On a toy car's smooth 2 mm axle there is a 3.0 mm gap between the flat face of a plastic bearing lug, 5 mm wide with its bore's mouth opened to 2.8 mm, and the end of a wheel hub 5 mm across. The spacer fills that gap except for 0.3 mm of play, turns with the axle and passes side knocks of 15 N from hub to lug. A child starts it on the axle by hand and the wheel then pushes it home, in dry use, with 300,000 needed a year.

The gap less its play makes the spacer 2.7 mm long. At 4.8 mm across it stays within the hub and lug faces, yet bears well outside the bore's 2.8 mm mouth. A straight 15 N push spreads over about 12 mm², or 1.3 MPa.

It should turn with the axle, so the bore is 1.95 mm all the way between its lead-ins. LDPE is soft enough to stretch over the 2 mm wire by hand, where a hard plastic would grip over that length with much more force. Lead-ins of 0.3 mm at both ends let it start either way round.

It is a plain injection moulding with slight draft outside. Moulding scatter may leave some spacers loose on the wire. I accept that, because lug and hub trap the piece and it still keeps its distance.

The part in build123d (millimetres):

```python
"""Spacer."""

from build123d import *

DRAFT = 1
LEAD_IN = 0.3
TIGHT_BORE = 1.95
SPACER_D, SPACER_L = 4.8, 2.7


def bore_section(z0, *outline):
    """Half section of a bore that opens at z0 and follows the points (radius, z)."""
    with BuildSketch(Plane.XZ) as section:
        Polygon((0, z0), *outline, (0, outline[-1][1]), align=None)
    return section.sketch


r = TIGHT_BORE / 2
with BuildPart() as spacer:
    with BuildSketch():
        Circle(SPACER_D / 2)
    extrude(amount=SPACER_L, taper=DRAFT / 2)
    revolve(bore_section(0, (r + LEAD_IN, 0), (r, LEAD_IN), (r, SPACER_L - LEAD_IN), (r + LEAD_IN, SPACER_L)), Axis.Z, mode=Mode.SUBTRACT)

result = spacer.part
```
